A portable carrier stands on a pipe on a moulded polyurethane shoe. At the shoe's nose, a metal side plate is bolted to each flank. This part gives those two bolts their threads.

- Datum: the shoe's middle. Its flanks lie at ±75.5 mm, and the nose is a 38 mm round bar there.
- Each side plate is 9.5 mm thick, with a hole 19.5 mm high and 20.5 mm long.
- Each bolt has a shoulder 19.0 mm in diameter and 50.8 mm long, then a 5/8-11 UNC thread 22 mm long. Its head is 25.4 mm across.
- The head must clamp the plate; the shoulder must not bottom first.
- The clamping force must not rest on the plastic.
- Load: up to 1,650 N across each bolt.
- The bolts are undone often, outdoors.
- The part is moulded into the shoe.
- 100 a year.

The bolts must clamp metal on metal, so one sleeve runs the full 151 mm between the flanks and each plate lands on its end. It is turned from 6061-T6 bar, which holds a thread that is often undone far better than the plastic does.

The outside is 25 mm, just under the bolt head's 25.4 mm. That leaves a ring round the plate's hole for the clamping force, and 6.5 mm of plastic round the sleeve in the nose. A plain outside could turn in the plastic when a tight bolt is undone, so the middle 60 mm gets a diamond knurl of 1 mm pitch. It is rolled before the bar is bored, and stops short of the counterbores, where the wall is thin. Its crests stand about 0.3 mm proud, which leaves 6.2 mm of plastic over them. Even 100 N·m on a bolt then shears the plastic round the knurl at only 1.7 MPa. The model leaves the knurl to a note, as it does the threads' turns.

With 9.5 mm of the shoulder in the plate, 41.3 mm enters the sleeve. The 19.05 mm counterbore is 42.3 mm deep, so the shoulder stops 1 mm short and the head does the clamping. The wall there is 3 mm. The thread runs on to 69.3 mm, 6 mm past the bolt's tip. A 13.5 mm tap drill goes right through, so both ends share one bore.

The model, in CadQuery:

```python
"""Nose sleeve."""

import cadquery as cq

INCH = 25.4
UNC_5_8 = (INCH * 5 / 8, INCH / 11, 13.5)
MAIN_BOLT = (INCH * 3 / 4, INCH * 2, UNC_5_8, 22, INCH, 8, INCH * 3 / 8)
PLATE_T = 9.5
SHOE_Y = 75.5
NOSE_SLEEVE_D = 25  # before knurling: diamond knurl, pitch 1, on the middle 60
SHOULDER_END = SHOE_Y + PLATE_T - MAIN_BOLT[1]
NOSE_SLEEVE = (NOSE_SLEEVE_D, 2 * SHOE_Y, MAIN_BOLT, SHOE_Y - SHOULDER_END + 1)
THREAD_RUN_OUT = 5


def sleeve(d, length, bolt, counterbore):
    """Moulded in, with a thread for a shoulder bolt at each end; the knurl outside is not drawn."""
    shoulder, _, (major, _, drill), thread_l = bolt[:4]
    thread_end = min(length / 2, counterbore + thread_l + THREAD_RUN_OUT)
    return (
        cq.Workplane("XY")
        .cylinder(length, d / 2)
        .faces(">Z").workplane()
        .hole(drill)
        .faces(">Z").workplane()
        .cboreHole(major, shoulder, counterbore, thread_end)
        .faces("<Z").workplane()
        .cboreHole(major, shoulder, counterbore, thread_end)
    )


result = sleeve(*NOSE_SLEEVE)
```
